The top of a floor-standing machine's frame is closed by rails between its four corner posts. This one runs across the width, once at the front and once at the rear.

- Posts: 886 mm apart between their inner faces. The rail's top is level with theirs.
- Corner plates lie over posts and rails. Each holds the rail from above with two M6 screws, 14 and 36 mm from the rail's end, on its centre line.
- Outer face: a cover panel lies flat on it, held by M5 screws 299 mm either side of the middle.
- Inner face, at the rear: a cover switch, earth leads and cable ties, at places settled during wiring.
- The frame's other fixings are slot nuts for 8 mm slots.
- Load: someone leaning on the panel, 400 N level at mid-length.
- 60 a year.

Fixings are wanted on three faces, and some of their places are not known until the machine is wired. A slotted aluminium profile answers that: nuts go in anywhere, and nothing has to be drilled.

The profile is 45 × 45 mm with 8.2 mm slots in three faces and a closed fourth. The closed face looks inward at the front and downward at the rear, where nothing is fixed. The same rail therefore serves both places.

It is sawn to 886 mm and fits between the posts. The corner plates hold it from above, so its ends stay plain, without threads.

The hollow section has a second moment of at least 150,000 mm⁴ either way up. Leaning with 400 N bends it by up to 400 × 886³/(48 × 69,000 × 150,000) = 0.6 mm, which a cover panel tolerates.

For 60 a year, stock profile cut to length needs no fixture and no welding.

CAD program (FreeCAD, mm):

```python
"""Top rail."""

import FreeCAD as App
import Part
from FreeCAD import Vector

Z = Vector(0, 0, 1)
SIDES = (-1, 1)
WIDTH = 1050
ROOF_LAP = 2
FRAME_X = WIDTH / 2 - ROOF_LAP
POST = 80
BAY_X = FRAME_X - POST
RAIL = 45
RAIL_CORE, RAIL_CELL, RAIL_CELLS = 6.8, 9, 32.4
SLOT, SLOT_LIP, SLOT_ROOM, SLOT_FLOOR, SLOT_DEEP = 8.2, 4.5, (20, 10), 15.6, 12.2  # slot 8


def rounded_bar(size, radius, long, x=0, y=0):
    """Square bar along z with rounded long edges, centred on (x, y, 0)."""
    bar = Part.makeBox(size, size, long, Vector(x - size / 2, y - size / 2, -long / 2))
    return bar.makeFillet(radius, [e for e in bar.Edges if e.BoundBox.ZLength > long / 2])


def rail(long):
    """Profile 45 x 45 with three slots; the face toward +x is closed."""
    h = RAIL / 2
    cuts = [Part.makeCylinder(RAIL_CORE / 2, long, Vector(0, 0, -long / 2))]
    for sx in SIDES:
        for sy in SIDES:
            cuts.append(rounded_bar(RAIL_CELL, 1, long, sx * RAIL_CELLS / 2, sy * RAIL_CELLS / 2))

    side = [(h - SLOT_LIP, SLOT_ROOM[0] / 2), (h - SLOT_ROOM[1], SLOT_ROOM[0] / 2), (h - SLOT_DEEP, SLOT_FLOOR / 2)]
    points = [Vector(u, v, -long / 2) for u, v in side + [(u, -v) for u, v in side[::-1]]]
    room = Part.Face(Part.makePolygon(points + points[:1])).extrude(Z * long)
    for angle in (0, 90, 180, 270):
        cuts.append(room.rotated(Vector(), Z, angle))

    mouth = Part.makeBox(2 * SLOT_LIP + 1, SLOT, long, Vector(h - SLOT_LIP - 0.5, -SLOT / 2, -long / 2))
    for angle in (90, 180, 270):
        cuts.append(mouth.rotated(Vector(), Z, angle))

    return rounded_bar(RAIL, 2, long).cut(cuts).removeSplitter()


long = 2 * BAY_X

result = rail(long)
Part.show(result)
```
